This part cushions the sole of the foot on a driven metal tray. Datum: the tray's floor, with x measured from the ankle axis toward the heel.

- The floor is flat over a width of 133 mm and ends at x = -233 (toes) and 58 (heel).
- A 3 mm steel plate lies on it under the heel. It begins at x = 27. It is 63 mm wide up to x = 39. From there upright wings stand along its sides, and the flat width between them narrows at 45° to 28 mm at x = 56.5.
- Four screw heads, 9.5 mm across, sit at x = 36 and 51, 58 mm either side of the middle. They must stay accessible.

The ball of the foot presses with about 110 N, some 150 mm ahead of the ankle. The pad is renewed between patients. Yearly need: 1,200 for new trays, and the renewals on top.

The heel stands on the steel plate and the rest of the foot on the tray, so one pad has to cover two levels. I use 3 mm fabric-faced foam, die-cut in one piece and stuck down, which peels off for renewal.

The main area is 132 mm wide, just inside the flat floor, and runs from x = -228 to 16. It stops there to leave the screw heads bare. A narrower tongue carries on between the wings and follows their 45° taper to x = 56.5, so the heel never rests on steel.

The tongue climbs the 3 mm step on a 30° ramp between x = 19 and 26.6, just ahead of the plate's edge. The gap under the ramp is less than 8 mm long, and the pad sticks down on both sides of it. The die cuts the tongue slightly longer than its plan length, to allow for the ramp.

CAD program (CadQuery, mm):

```python
"""Sole pad."""

import math
import cadquery as cq

PAD_T = 3
TRAY_W = 143
TOE_X = -233
HEEL_X = 58
SOLE, SOLE_STEP, SOLE_RAMP = (TOE_X + 5, 16, 132), 19, 30  # front, rear and width; where its tongue climbs onto the steel plate, and how steeply
FORK_T = 2
FORK_W = 28.5
HEEL_T, HEEL_BEND_R, KNEE_RELIEF = 3, 3, 3  # the steel plate and its wings: thickness, inside bend radius, and the relief at the rear end of each wing's bend
HEEL_W, HEEL_BEND = FORK_W + 2 * (HEEL_T - FORK_T), HEEL_BEND_R + HEEL_T
KNEE_X = 65
SPLAY = 45
WING_L = 28


def turned(x, z, angle):
    """A point turned about the origin, by an angle in degrees; positive turns the first axis toward the second."""
    a = math.radians(angle)
    return x * math.cos(a) - z * math.sin(a), x * math.sin(a) + z * math.cos(a)


KNEE = (KNEE_X, -HEEL_W / 2 - HEEL_BEND_R)  # the knee is the bend at the near wing's rear end; this is its centre in the plan


def on_wing(along, inward):
    """A point of the plan: along the near wing from its knee, and inward of its outer face."""
    x, y = turned(-along, HEEL_BEND_R + inward, SPLAY)
    return KNEE[0] + x, KNEE[1] + y


WEB_CORNERS = [on_wing(along, HEEL_BEND) for along in (WING_L, KNEE_RELIEF)]


def both_sides(near):
    return near + [(x, -y) for x, y in near[::-1]]


SOLE_BEND = 1.5 * PAD_T
SOLE_RUN = (HEEL_T - 2 * SOLE_BEND * (1 - math.cos(math.radians(SOLE_RAMP)))) / math.sin(math.radians(SOLE_RAMP))
SOLE_CLIMB = 2 * SOLE_BEND * math.sin(math.radians(SOLE_RAMP)) + SOLE_RUN * math.cos(math.radians(SOLE_RAMP))

front, rear, width = SOLE
outline = (
    cq.Workplane("XY")
    .polyline(both_sides([(front, -width / 2), (rear, -width / 2), (rear, WEB_CORNERS[0][1]), *WEB_CORNERS]))
    .close()
    .extrude(2 * PAD_T, both=True)
)
outline = outline.edges("|Z").edges("not (>Y or <Y)").fillet(2)
outline = outline.edges("|Z").edges(">Y or <Y").fillet(4)

# the pad's side view: flat under the sole, then up the ramp and onto the steel plate
inner, outer = SOLE_BEND - PAD_T / 2, SOLE_BEND + PAD_T / 2
sin, cos = math.sin(math.radians(SOLE_RAMP)), math.cos(math.radians(SOLE_RAMP))
top = HEEL_T + PAD_T
step_end = SOLE_STEP + SOLE_CLIMB

pad = (
    cq.Workplane("XZ")
    .moveTo(TOE_X, 0)
    .lineTo(SOLE_STEP, 0)
    .tangentArcPoint((SOLE_STEP + outer * sin, outer * (1 - cos)), relative=False)
    .lineTo(step_end - inner * sin, HEEL_T - inner * (1 - cos))
    .tangentArcPoint((step_end, HEEL_T), relative=False)
    .lineTo(HEEL_X, HEEL_T)
    .lineTo(HEEL_X, top)
    .lineTo(step_end, top)
    .tangentArcPoint((step_end - outer * sin, top - outer * (1 - cos)), relative=False)
    .lineTo(SOLE_STEP + inner * sin, PAD_T + inner * (1 - cos))
    .tangentArcPoint((SOLE_STEP, PAD_T), relative=False)
    .lineTo(TOE_X, PAD_T)
    .close()
    .extrude(TRAY_W / 2, both=True)
    .intersect(outline)
)

result = pad
```
